- Job: catch the condensate that falls from a cooling coil inside an incubator's air box, and lead it to a drain tube.
- Datum: the drain's axis where it meets the box's floor; y points toward the chamber.
- Coil above: fins and tube bends from x −144 to +132, y ±20, underside at z +11.8.
- The chamber's back wall is at y +38.
- Two bare refrigerant tubes, 6.35 mm outside diameter and cold in cooling, run back from the coil at x −170 (z +177) and x −165 (z +27). They leave through the box's back wall, whose inside is at y −59.
- Drain tube: 9.53 mm outside diameter, coming up through the floor.
- Box and tube are stainless 304. The pan stays in the box for life.
- Always wet in cooling, up to 85 °C in heating. It can't be reached for regular cleaning, so dirt must find no crevices.

Each machine has one; 400 are needed a year.

Standing water and no access for cleaning call for a seamless tray that doesn't rust. I draw it from 1.21 mm stainless 304, which can also be TIG-welded to box and tube. Folding would be cheaper to set up, but would leave four corner joints under water.

The tray is 380 × 91 × 10 mm. It reaches x ±190, well past the coil's bends, and from y −56 to +35, so drops from either face of the coil fall inside. The 10 mm height leaves 1.8 mm below the coil.

The two cold tubes behind the coil set the rear edge. A 65 mm pan would catch all that falls from the coil, but it would end at y −30: the tubes' last 29 mm before the box's back wall would drip on the floor, which has no drain. The 3 mm that the 91 mm pan leaves to the wall are filled with silicone up to the rim, and 1 mm higher at the wall, so that drops there run into the pan.

The corners have 14 mm radii and the bottom edge 6 mm. At this shallow depth the sheet draws easily, and nothing lodges in the corners. Outside, though, the 6 mm edge leaves an open groove against the box's floor, where water and dirt can creep under the pan. A bead of neutral-curing silicone closes it all round; it is laid after the welding and before the box is fitted.

A 9.7 mm hole in the flat bottom takes the drain tube with 0.1 mm a side for the weld. A flat bottom keeps a thin film of water; I accept that for a simple tool.

The model, in OpenSCAD, shows the pan without the silicone:

```openscad
// Drip pan. The origin is the middle of its underside, so the drain's axis is at y = 10.5.
// In the box, silicone fills the groove under its bottom edge and the gap to the back wall.
// PAN_Y and DRAIN_Y are measured from the rear face of the incubator's cabinet.

$fn = 96;

THIN_T = 1.21;
PAN = [380, 91, 10];  // reaches back under the cold tubes
PAN_Y = 149.5;
DRAIN_Y = 160;
DRAIN_D = 9.525;
CORNER_R = 14;
BOTTOM_R = 6;
eps = 0.01;

// Cuts holes that reach depth to both sides of the XY plane.
module holes(points, d, depth) {
    for (p = points)
        translate([p[0], p[1], -depth])
            cylinder(d = d, h = 2 * depth + eps);
}

// Half section of a rounded corner, with the bottom fillet.
module corner_profile(inset, high) {
    r = CORNER_R - inset;
    f = BOTTOM_R - inset;
    steps = $fn / 4;
    polygon(concat(
        [[0, inset]],
        [for (i = [0 : steps])
            let (a = 90 * i / steps)
            [r - f + f * sin(a), inset + f - f * cos(a)]],
        [[r, high], [0, high]]
    ));
}

module pan_body(inset, high = PAN[2]) {
    hull()
        for (x = [-1, 1], y = [-1, 1])
            translate([x * (PAN[0] / 2 - CORNER_R), y * (PAN[1] / 2 - CORNER_R), 0])
                rotate_extrude()
                    corner_profile(inset, high);
}

difference() {
    pan_body(0);
    pan_body(THIN_T, PAN[2] + eps);
    holes([[0, DRAIN_Y - PAN_Y]], DRAIN_D + 0.2, THIN_T);
}
```
